Three ripper shanks behind a dozer hang from one cross beam. This is that beam. Distances are sideways from its middle.

- Shank holders are welded round it at 0 and 743 mm each side. The outermost plate face is at 778 mm.
- The carriage is welded round it too; its outermost plates end at 351 mm each side.
- Each shank's tip, 414 mm below the beam's axis, is pulled aft with 52.3 kN.
- Holder parts and the lower links' ends leave a free radius of 94 mm round the axis.
- The ends are closed with welded caps.

Five a year. It works in soil and stones.

Each outer shank both bends and twists the beam, and a round tube resists the two equally well from any side. I saw it from stock pipe, 168 mm outside with a 12.7 mm wall, in S355. That leaves 10 mm inside the free radius, enough for pipe at the top of its tolerance.

The worst section is at the carriage's outer plate, 392 mm from the shank:

- bending 52.3 kN × 0.392 m = 20.5 kN m, 92 MPa
- twist 52.3 kN × 0.414 m = 21.7 kN m, 48 MPa
- together about 124 MPa, a third of yield

The length is 1,580 mm, so 12 mm stands out beyond each outer holder for its weld. The tube has no holes or machined seats: holders and carriage plates slide on from the ends and are welded round it.

The model, in OpenSCAD:

```openscad
// Ripper tube.

$fn = 192;

T13 = 12.7;

TUBE = 168;
TUBE_LONG = 1580;

eps = 0.1;

module tube() {
    rotate([90, 0, 0])
        difference() {
            cylinder(h = TUBE_LONG, d = TUBE, center = true);
            cylinder(h = TUBE_LONG + 2 * eps, d = TUBE - 2 * T13, center = true);
        }
}

tube();
```
